This part squeezes a rubber ring onto a 5 mm cable where it enters a robot flange, so that the cable can't be pulled out. The cable runs through its middle.

Depths count from the flange's rim. First comes a 12.2 mm well, 2 mm deep, then an M12 x 1.5 thread down to 10.5 mm, then a plain 10.5 mm bore. The rubber ring lies in there behind a steel washer, 10 mm outside and 5.3 mm inside. When the ring just fills its space, the washer's outer face is 9.5 mm deep, and the part must still be free to go further.

It is tightened to 0.4 N m with the cable in place, and nothing may stick out of the rim. It goes onto the cable before the plug is fitted. Dry indoor use. Quantity: 1,500 a year.

With a cable through the middle and no room for an outside hexagon, the drive has to be a socket round the cable. A slotted key then slips over the cable and turns it. Brass C360 turns and broaches easily, and nickel plating protects it.

The screw is 7.5 mm long. When it touches the washer at 9.5 mm, its outer end lies on the level of the well's floor, 2 mm inside the rim. The bore is 5.2 mm, just clear of the cable. The socket is 7 mm across flats and 3 mm deep, in a pilot hole 3.5 mm deep that gives the broach's chips somewhere to go. About 1 mm of brass stays between its corners and the thread's root.

The last 1.5 mm is a plain 10 mm nose. It passes freely through the end of the tapped hole and presses the washer, while the screw's thread ends at 8 mm. That leaves 2.5 mm of tapped length, less the tap's run-out, for further squeezing.

The part in CadQuery (millimetres):

```python
"""Gland screw. The outer face is z = 0 and the nose points down."""

from math import cos, radians, tan
import cadquery as cq

LEAD_IN = 0.3
DRILL_POINT = 140
THREAD_CHAMFER = 0.5  # at the start of turned threads
GLAND_AF = 7
GLAND_M = 12
GLAND_L = 7.5
GLAND_BORE = 5.2
GLAND_SOCKET, GLAND_PILOT = 3, 3.5
GLAND_NOSE_D, GLAND_NOSE = 10, 1.5  # a plain nose, so that the screw's thread stays clear of the tap's run-out while it squeezes the ring
GLAND_CHAMFER = (GLAND_M - GLAND_NOSE_D) / 2


def revolved(*points):
    """A half section (radius, z) revolved about z."""
    return cq.Workplane("XZ").polyline(points).close().revolve(360, (0, 0, 0), (0, 1, 0))


def bore(diameter, depth, lead):
    """The room of a drilled hole from z = 0 down; lead is the mouth's chamfer."""
    radius = diameter / 2
    return revolved(
        (0, 0), (radius + lead, 0), (radius, -lead), (radius, -depth),
        (0, -depth - radius / tan(radians(DRILL_POINT / 2))))


def hex_socket(across_flats, depth):
    return cq.Workplane("XY").polygon(6, across_flats / cos(radians(30))).extrude(-depth)


r, nose_r, inner, shoulder = GLAND_M / 2, GLAND_NOSE_D / 2, GLAND_BORE / 2, GLAND_NOSE - GLAND_L
screw = (
    revolved(
        (inner, 0), (r - THREAD_CHAMFER, 0), (r, -THREAD_CHAMFER), (r, shoulder + GLAND_CHAMFER), (nose_r, shoulder),
        (nose_r, LEAD_IN - GLAND_L), (nose_r - LEAD_IN, -GLAND_L), (inner, -GLAND_L))
    .cut(bore(GLAND_AF, GLAND_PILOT, LEAD_IN))
    .cut(hex_socket(GLAND_AF, GLAND_SOCKET))
)

result = screw
```
